Close the left end of an air curtain's casing and hold one fan bearing. Datum: x from mid-length, y up from the lower edge, z from the wall.

The casing ends at x = −450. Inside, its faces are z = 16.8, y = 208.4 and y = 0.8; the front runs from y 0.8, z 127 in a 170 mm radius arc to y 176, z 184, then straight to y 208.4, z 151.4. Casing screws (4.2 mm) enter at x = −444.5: back y 40, 165; top z 58, 115; bottom z 94.5.

The inner face is at x = −438. A 6 mm fan stub passes at y 120, z 117, with 2.5 N at 1,350 rpm, and must lift out forward. Its bearing holder has three 3.5 mm screws on a 32 mm circle. Others: liner M4 at y 35, 49, z 79; vane support 3.5 mm at y 19, z 40.5, 60.5; end cap 3.5 mm at y, z = 25, 120; 48, 41; 190, 36; 186, 156.

8,000 a year.

The panel needs a flat web for the bearing and a flange all round for the casing screws. A shallow drawn tray gives both in one piece, so I blank, draw and pierce it from 1 mm steel and powder coat it.

The web's inner face is at x = −438 and the flange runs 12 mm outward to the casing's end. The flange follows the casing's inside, so it also holds the cover's curve. Its corners have 5 mm radii and the edge between web and flange 3 mm, which the draw needs.

A 10 mm slot runs from the fan's axis out through the front flange. The 6 mm stub has 2 mm of room all round and can leave forward without the panel coming off. The bearing holder's screws stand around the slot's closed end.

Holes that take tapping screws are pilots, 3.2 mm for the casing and 2.7 mm for holder and cap. Those for the liner and vane support are clearance holes. All are pierced after drawing, so they stay in place.

The part in CadQuery (millimetres):

```python
"""Left end panel.

Program x is the brief's y; program z runs outward from the web's inner face, at the brief's x = -438.
Program y is the brief's z while the right panel is built; the mirroring in the last line turns it into -z.
The "front" screw and workplane belong to the casing's bottom face, at the brief's y = 0.8.
"""

from math import cos, radians, sin, tan
import cadquery as cq

CLEAR = {2.9: 3.2, 3: 3.4, 3.5: 4, 4.2: 4.5}  # holes for ISO 1478 tapping screws and M3; the largest also passes M4
PILOT = {2.9: 2.3, 3.5: 2.7, 4.2: 3.2}
LENGTH, HEIGHT, SHEET = 900, 210, 0.8
END = LENGTH / 2
MID = SHEET / 2
BACK, CREASE = 16, 128
FLOOR, ROOF = BACK + SHEET, HEIGHT - 2 * SHEET  # inner faces of the chassis
CREST, BOW_R, BOW_ANGLE = (176, 185), 170, 31
EAVE = CREST[1] - (HEIGHT - MID - CREST[0])  # foot of the top facet
FLANGE_X, FRONT_SCREW_Z = END - 5.5, 94.5
FLOOR_SCREW_Y, ROOF_SCREW_Z = (40, 165), (58, 115)
WEB, PANEL_SHEET, PANEL_CORNER, PANEL_DRAW = 438, 1, 5, 2
CAP_SCREWS = [(25, 120), (48, 41), (190, 36), (186, 156)]
AXIS_Y, AXIS_Z = 120, 117
LINER_SCREW_Y = (35, 49)
LINER_SCREW_Z = 79
CUP_MOUTH = 10
HOLDER_PCD = 32
HOLDER_TURN = 30
PIVOT_Y = 32
PIVOT_Z = 50.5
SUPPORT_SCREWS = [(-13, -10), (-13, 10)]


def polar(r, angle):
    return r * cos(radians(angle)), r * sin(radians(angle))


def pierce(panel, plane, d, places):
    """Holes through the sheet that lies at the plane."""
    return panel.cut(plane.pushPoints(places).circle(d / 2).extrude(2.5, both=True))


def cover_peak():
    """Where the tangents at the two ends of the bow meet."""
    dy, dz = CREST[0] - MID, CREST[1] - CREASE
    rise = tan(radians(BOW_ANGLE))
    return MID + (dy - rise * dz) / 2, CREASE + (dz + rise * dy) / 2


def end_outline():
    """The casing's inner section."""
    peak, crest = ((y, z - 1) for y, z in (cover_peak(), CREST))
    corners = [(ROOF, FLOOR), (ROOF, EAVE), crest, peak, (SHEET, CREASE - 1), (SHEET, FLOOR)]
    return (
        cq.Sketch()
        .polygon([*corners, corners[0]])
        .vertices("not >Y")
        .fillet(PANEL_CORNER)
        .reset()
        .vertices(">Y")
        .fillet(BOW_R)
        .reset()
    )


def panel_holes():
    """Diameter and place of each hole in an end panel's web."""
    holder = [polar(HOLDER_PCD / 2, HOLDER_TURN + a) for a in (0, 120, 240)]
    return [*[(PILOT[3.5], (AXIS_Y + y, AXIS_Z + z)) for y, z in holder],
            *[(CLEAR[4.2], (y, LINER_SCREW_Z)) for y in LINER_SCREW_Y],
            *[(CLEAR[3.5], (PIVOT_Y + y, PIVOT_Z + z)) for y, z in SUPPORT_SCREWS],
            *[(PILOT[3.5], at) for at in CAP_SCREWS]]


def make_right_end_panel():
    panel = (
        cq.Workplane("XY")
        .placeSketch(end_outline())
        .extrude(END - WEB)
        .faces("<Z")
        .edges()
        .fillet(PANEL_DRAW + PANEL_SHEET)
        .faces(">Z")
        .shell(-PANEL_SHEET)
    )
    for d, at in panel_holes():
        panel = pierce(panel, cq.Workplane("XY"), d, [at])
    # open to the front, so that motor and wheels lift out as one
    mouth = (
        cq.Workplane("XY")
        .center(AXIS_Y, CREST[1])
        .slot2D(2 * (CREST[1] - AXIS_Z) + CUP_MOUTH, CUP_MOUTH, 90)
        .extrude(END - WEB)
    )
    panel = panel.cut(mouth)
    floor = cq.Workplane("XZ", origin=(0, FLOOR, 0))
    roof = cq.Workplane("YZ", origin=(ROOF, 0, 0))
    front = cq.Workplane("YZ", origin=(SHEET, 0, 0))
    panel = pierce(panel, floor, PILOT[4.2], [(y, FLANGE_X - WEB) for y in FLOOR_SCREW_Y])
    panel = pierce(panel, roof, PILOT[4.2], [(z, FLANGE_X - WEB) for z in ROOF_SCREW_Z])
    panel = pierce(panel, front, PILOT[4.2], [(FRONT_SCREW_Z, FLANGE_X - WEB)])
    return panel


result = make_right_end_panel().mirror("XZ")
```
